On top of a robot's head, a ceiling camera needs a housing that keeps out disinfectant mist and leaves the view upward free. From the middle of the head's flat top, the sheet has a 16.4 hole for the camera's 4 mm lead and M3 threads 26 to each side; the camera is a 38 × 38 board with holes 15 ahead and behind, needs a few millimetres free beneath it and stands 35 tall with its lens, under a clear disc of 67 × 2. A rubber blanking plug, 14 wide and 12 high, closes an opening at the front of the foot, and 600 are needed a year.

A round cup with bosses inside suits moulding, and ABS takes the mist. The walls and floor are 2.5.

The camera stands on two bosses, 12 above the head, so its lens ends at 47. The clear disc sits in a recess at the rim with its underside at 50, which leaves 3 over the lens and keeps the wide view open. That makes the cup 52 high and 70 across.

A spigot 16 across and 2 deep centres the cup in the head's hole, with a 12 mm bore for the lead. Two 3.4 holes take the fixing screws from inside, and the bosses have tapered pilots for 2.9 thread-forming screws.

The outside widens upward by 0.5° a side, so the cup leaves its mould. The 14 × 12 notch for the blanking plug is open at the foot, so it needs no slide.

CAD program (OpenSCAD, mm):

```openscad
// Camera shroud.

$fn = 180;
eps = 0.01;

SIDES = [1, -1];
CLEAR_3 = 3.4;    // clearance holes
PILOT_2_9 = 2.3;  // for thread-forming screws

function pair(x, y) = [for (i = SIDES) [i * x, y]];
function rise(length, angle) = length * tan(angle);

PANE_T = 2;
SHROUD_D = 70;
SHROUD_H = 52;
SHROUD_NOTCH = [14, 12];
SHROUD_SCREWS = pair(26, 0);
SHROUD_PORT_D = 12;
SHROUD_PILOT_D = 16;
CAMERA_SCREWS = [[0, 15], [0, -15]];
CAMERA_Z = 12;
LENS_COVER_D = 67;
LIGHT_WALL = 2.5;
DRAFT = 0.5;

NOTCH_Y = 5 - SHROUD_D / 2;
NOTCH_DEPTH = 10;
POST_D = 6.6;
POST_TAPER = 1;
PILOT_TAPER = 0.55;

r = SHROUD_D / 2;
foot = SHROUD_D / 2 - rise(SHROUD_H, DRAFT);
seat = SHROUD_H - PANE_T;

// Rounding between the floor and the leaning inner wall
FLOOR_R = 1;
lean = atan((r - foot) / (seat - LIGHT_WALL));
floor_x = foot - LIGHT_WALL - FLOOR_R / tan(45 + lean / 2);
ARC_STEPS = 24;


module shroud_notch() {
    base = [SHROUD_NOTCH[0], NOTCH_DEPTH] + 2 * rise(eps, 1) * [1, 1];
    top = [SHROUD_NOTCH[0], NOTCH_DEPTH] - 2 * rise(SHROUD_NOTCH[1], 1) * [1, 1];
    translate([0, NOTCH_Y - NOTCH_DEPTH / 2, -eps])
        linear_extrude(SHROUD_NOTCH[1] + eps, scale = [top[0] / base[0], top[1] / base[1]])
            square(base, center = true);
}


// Half a section, (radius, height), to revolve about z.
module profile() {
    polygon(concat(
        [
            [SHROUD_PORT_D / 2, -2],
            [SHROUD_PILOT_D / 2 - 0.3, -2],
            [SHROUD_PILOT_D / 2, 0],
            [foot, 0],
            [r, SHROUD_H],
            [LENS_COVER_D / 2 + 0.1, SHROUD_H],
            [LENS_COVER_D / 2 + 0.1, seat],
            [r - LIGHT_WALL, seat]
        ],
        [for (i = [0 : ARC_STEPS])
            let (a = -lean - (90 - lean) * i / ARC_STEPS)
            [floor_x + FLOOR_R * cos(a), LIGHT_WALL + FLOOR_R + FLOOR_R * sin(a)]],
        [[SHROUD_PORT_D / 2, LIGHT_WALL]]
    ));
}


module camera_post() {
    translate([0, 0, LIGHT_WALL - eps])
        cylinder(h = CAMERA_Z - LIGHT_WALL + eps,
                 r1 = POST_D / 2 + rise(eps, POST_TAPER),
                 r2 = POST_D / 2 - rise(CAMERA_Z - LIGHT_WALL, POST_TAPER));
}


module camera_pilot() {
    pilot_r = (PILOT_2_9 + 0.1) / 2;
    translate([0, 0, LIGHT_WALL])
        cylinder(h = CAMERA_Z - LIGHT_WALL + eps,
                 r1 = pilot_r - rise(CAMERA_Z - LIGHT_WALL, PILOT_TAPER),
                 r2 = pilot_r + rise(eps, PILOT_TAPER));
}


difference() {
    union() {
        rotate_extrude() profile();
        for (p = CAMERA_SCREWS) translate(p) camera_post();
    }
    for (p = SHROUD_SCREWS)
        translate([p[0], p[1], -eps])
            cylinder(h = LIGHT_WALL + 2 * eps, d = CLEAR_3);
    shroud_notch();
    for (p = CAMERA_SCREWS) translate(p) camera_pilot();
}
```
